Two scrap trays slide on the floor of a laser cutter's cabinet and are pulled out daily through the front doors. Each needs a guide along its left side and one along its right.

A tray is 700 mm wide, 540 long and 65 high. Pushed home, it lies from y = 140 to y = 680 mm, measured from the cabinet's front. It must stop there: an unguarded lift chain crosses above the tray 75 mm behind its front grip, and hands must stay clear of it. The tray is drawn 500 mm forward before it is lifted out, and people push it back without looking.

There is 15 mm free beside each tray, but only 5 mm on its outer side from y = 380 to 720, and the guide must stay behind y = 50. Expect dust, splinters and hand forces only. At four guides in each of 300 machines, that makes 1,200 guides a year.

One folded strip does three jobs: it leads the tray in, keeps it straight and stops it. It is 2 mm DC01 sheet, laser-cut and bent, standing on edge on the floor and 20 mm high.

The straight part leaves 2 mm of play beside the tray, so play and sheet together fit into the 5 mm. It starts at y = 80, so a tray drawn out by 500 mm still has 100 mm of its length between the guides. In front of that the strip flares 10 mm outward over 20 mm, which catches a tray that is pushed in off line.

At the back the strip turns 30 mm round the tray's rear corner. This is the stop that holds the tray's front at y = 140, ahead of the chain.

The strip has no holes and is the same above and below its middle. Turned over, it fits the tray's other side, so one part serves all four places. It is welded down and powder-coated with the frame.

The part in build123d (millimetres):

```python
"""Tray guide."""

from functools import cache
from build123d import *

RIGHT = (1, 0, 0)
BACK = (0, 1, 0)
UP = (0, 0, 1)
T = 1.5  # default sheet thickness, where this guide takes 2; every bend has an inside radius of one thickness
SCRAP_TRAY = (700, 540, 65)
SCRAP_TRAY_Y = 410
GUIDE_H, GUIDE_PLAY, GUIDE_MOUTH, GUIDE_FLARE = 20, 2, 60, (10, 20)


def outline(*corners):
    """A polygon; a corner (u, v, radius) is rounded."""
    points = [corner[:2] for corner in corners]
    clockwise = sum(a[0] * b[1] - a[1] * b[0] for a, b in zip(points, points[1:] + points[:1])) < 0
    with BuildSketch() as sketch:
        Polygon(*(points[::-1] if clockwise else points), align=None)
        for u, v, radius in (corner for corner in corners if len(corner) == 3):
            fillet(sketch.vertices().sort_by_distance((u, v, 0))[0], radius)
    return sketch.sketch


def folded(*points, t=T):
    """The section of a bent sheet. The points follow one face, and the metal lies to their left."""
    path = [Vector(*point) for point in points]
    normals = [Vector(0, 0, 1).cross(b - a).normalized() for a, b in zip(path, path[1:])]
    near, far = [points[0]], [tuple(path[0] + normals[0] * t)[:2]]
    for corner, before, after in zip(path[1:], normals, normals[1:]):
        other = corner + (before + after) * (t / (1 + before.dot(after)))
        turns_left = before.cross(after).Z > 0
        near.append((corner.X, corner.Y, 2 * t if turns_left else t))
        far.append((other.X, other.Y, t if turns_left else 2 * t))
    return outline(*near, points[-1], tuple(path[-1] + normals[-1] * t)[:2], *far[::-1])


def pad(sketch, start, end, axis="Z", mode=Mode.ADD):
    """Extrudes a sketch from start to end. Its coordinates are x, y along Z; y, z along X; x, z along Y."""
    plane, way = {"X": (Plane.YZ.offset(start), RIGHT), "Y": (Plane.XZ.offset(-start), BACK), "Z": (Plane.XY.offset(start), UP)}[axis]
    extrude(plane * sketch, amount=end - start, dir=way, mode=mode)


@cache
def make_tray_guide():
    """A strip on edge, flared at its mouth and bent round the tray's rear corner; its origin is the middle of the pushed-in tray in plan, 410 behind the cabinet's front, and lies 10 above the floor."""
    side, back, mouth = SCRAP_TRAY[0] / 2 + GUIDE_PLAY, SCRAP_TRAY[1] / 2, GUIDE_MOUTH - SCRAP_TRAY_Y
    with BuildPart() as part:
        pad(folded((side - 30, back), (side, back), (side, mouth + GUIDE_FLARE[1]), (side + GUIDE_FLARE[0], mouth), t=2), -GUIDE_H / 2, GUIDE_H / 2)
    return part.part


result = make_tray_guide()
```
